Please design the lid under a small servo, 100,000 a year. Take z from the servo's underside and y from its middle; nothing may stand below z 0.

The body above is 40.9 x 20.2 mm at the joint, z 4.5. Its opening there is 39.2 x 18.5 mm and 0.9 mm deep, but only as far as y 13.25, and it stops at four posts, 4.2 mm across, which come down to the joint round the screws. At y 13.75 two ribs, 1 mm thick, come down from its side walls to z 3.3, reaching in to x ±7, and rest on the circuit board. The board is 35.2 x 16.4 mm, cut away round the screws. Its underside is at z 2.5, the motor's tags reach through it to z 1.6, and its free end must be pushed up against those ribs by a foam pad, 7 x 3 mm and 2 mm thick, at y 15.9.

Four 2 mm screws with heads 3.8 mm across and 1.66 high clamp everything from below at x ±7.6, y ±17.9. A grommet, 5.6 x 2.6 mm in the wall, sits at z 4 in the +y end. The servo is tilted into a close cut-out, and grit must stay out.

The lid has to clamp, seal and leave room for the board in 4.5 mm of height. It is a straight-pull moulding in glass-filled nylon with a 1 mm floor and 1.5 mm walls at the joint.

The screw heads sit in open corner notches with seats at z 1.7, which leaves them 0.04 mm inside the underside. Posts run from the seats up to the joint, so the clamping force goes straight into the body and doesn't bend the floor.

A lip 0.8 mm high enters the body's opening with 0.06 mm a side and helps keep grit out. It stops at y 12.95, short of the two ribs. Turned end for end, the lip would hit them, so the lid fits one way only.

The notch for the grommet goes down to z 2.7. A raised seat at z 1.1 carries the foam. The sides lean in by 7° and end in a 1.3 mm chamfer, which helps the servo into its cut-out.

CAD program (CadQuery, mm):

```python
"""Bottom cover."""

from math import radians, tan
import cadquery as cq

CASE_L = 40.7
CASE_W = 20.0
CORNER_R = 0.8
COVER_Z = 4.5
SWELL = 0.1  # the middle case is this much fuller a side at its open end
MID_WALL = 1.3
COVER_WALL = 1.5
FLOOR = 1.0
LIP_H = 0.8
RIM_T = 0.85
LIP_PLAY = 0.06
LEAD_IN, LIP_GAP = 0.3, 0.3
COVER_LEAN, COVER_CHAMFER = 7.0, 1.3
SCREW_X = 7.6
SCREW_Y = 17.9
SCREW_SEAT_Z = 1.7
SCREW_HOLE_D = 2.3
POST_R = 2.1
NOTCH_R = 2.15
RIB_T = 1.0
OUT_Y = 10.15
BOARD_Z = 2.5
PAD_W = 7.0
PAD_L = 3.0
PAD_Y = 15.9
PAD_SEAT_Z = 1.1
POT_RIB_Y = 3.6
HOLD_DOWN_Y = OUT_Y + POT_RIB_Y
GROMMET_W = 5.6
GROMMET_H = 2.6
FLANGE_RIM = 0.6
FLANGE_T = 0.8
NOTCH_DRAFT = 3.0
LEAD_Z, GROMMET_NECK = 4.0, COVER_WALL  # low enough for the servo to tilt into a 41.2 x 20.7 cut-out
END_Y = CASE_L / 2 + SWELL
SCREW_PLACES = [(i * SCREW_X, j * SCREW_Y) for j in (-1, 1) for i in (-1, 1)]


def slope(angle):
    return tan(radians(angle))


def footprint(z, inset=0.0):
    """The case's plan at height z, drawn in by inset on every side."""
    plan = cq.Sketch().rect(CASE_W - 2 * inset, CASE_L - 2 * inset).vertices().fillet(max(CORNER_R - inset, 0.4))
    return plan.moved(cq.Location(cq.Vector(0, 0, z)))


def lip(z, inset):
    """The solid from which a lip is hollowed, with a lead-in round its top."""
    block = (
        cq.Workplane("XY")
        .placeSketch(footprint(z, inset), footprint(z + LIP_H / 2, inset), footprint(z + LIP_H, inset + LEAD_IN))
        .loft(ruled=True)
    )
    # it stops at the four screw posts
    posts = (
        cq.Workplane("XY", origin=(0, 0, z))
        .pushPoints(SCREW_PLACES)
        .rect(2 * (POST_R + LIP_GAP), 2 * (POST_R + LIP_GAP))
        .extrude(LIP_H)
    )
    return block.cut(posts)


def lead_notch(way):
    """The half of the grommet's notch that lies above (1) or below (-1) the cover's joint."""
    height = LEAD_Z + way * GROMMET_H / 2 - COVER_Z
    top, end = GROMMET_W / 2, GROMMET_W / 2 - abs(height) * slope(NOTCH_DRAFT)
    return (
        cq.Workplane("XZ", origin=(0, END_Y, COVER_Z))
        .polyline([(-top, 0), (top, 0), (end, height), (-end, height)])
        .close()
        .extrude(MID_WALL + 1, both=True)
    )


def bottom_cover_room():
    """The inside of the cover with its screw posts, pad seat, grommet notch and screw holes."""
    inner, notch = COVER_WALL - SWELL, lead_notch(-1)
    room = (
        cq.Workplane("XY")
        .placeSketch(footprint(FLOOR, inner + 0.8), footprint(FLOOR + 0.7, inner + 0.2), footprint(COVER_Z, inner))
        .loft(ruled=True)
    )
    room = room.union(cq.Workplane("XY").placeSketch(footprint(COVER_Z, inner)).extrude(LIP_H))
    # flat for the grommet's inner flange
    flange_h = COVER_Z - LEAD_Z + GROMMET_H / 2 + FLANGE_RIM + 0.2
    flange = (
        cq.Workplane("XY")
        .box(GROMMET_W + 2 * (FLANGE_RIM + 0.1), FLANGE_T, flange_h, centered=(True, False, False))
        .translate((0, END_Y - GROMMET_NECK - FLANGE_T, COVER_Z - flange_h))
    )
    room = room.union(flange).union(notch)

    # walls round the screw heads
    walls = cq.Workplane("XY").pushPoints(SCREW_PLACES).circle(NOTCH_R + FLOOR).extrude(BOARD_Z)
    post = cq.Solid.makeCone(POST_R + 0.1, POST_R, COVER_Z)
    posts = cq.Workplane("XY").pushPoints(SCREW_PLACES).eachpoint(lambda loc: post.moved(loc))
    pad = cq.Workplane("XY").center(0, PAD_Y).rect(PAD_W, PAD_L).extrude(PAD_SEAT_Z)
    room = room.cut(walls).cut(posts).cut(pad)

    holes = (
        cq.Workplane("XY", origin=(0, 0, SCREW_SEAT_Z))
        .pushPoints(SCREW_PLACES)
        .circle(SCREW_HOLE_D / 2)
        .extrude(COVER_Z - SCREW_SEAT_Z)
    )
    return room.union(holes)


room, lean = bottom_cover_room(), (COVER_Z - COVER_CHAMFER) * slope(COVER_LEAN) - SWELL

# the lip ends short of the hold-down ribs
cover_lip = lip(COVER_Z, RIM_T - SWELL + LIP_PLAY).cut(
    cq.Workplane("XY")
    .box(2 * CASE_W, CASE_L, 2 * LIP_H, centered=(True, False, True))
    .translate((0, HOLD_DOWN_Y - RIB_T / 2 - LIP_GAP, COVER_Z + LIP_H / 2))
)

# corner notches for the screw heads
corners = (
    cq.Workplane("XY")
    .rarray(2 * (SCREW_X + NOTCH_R), 2 * (SCREW_Y + NOTCH_R), 2, 2)
    .rect(4 * NOTCH_R, 4 * NOTCH_R)
    .extrude(SCREW_SEAT_Z)
    .edges("|Z")
    .fillet(NOTCH_R)
)

cover = (
    cq.Workplane("XY")
    .placeSketch(footprint(0, lean + COVER_CHAMFER), footprint(COVER_CHAMFER, lean), footprint(COVER_Z, -SWELL))
    .loft(ruled=True)
    .union(cover_lip)
    .cut(corners)
    .cut(room)
)

result = cover
```
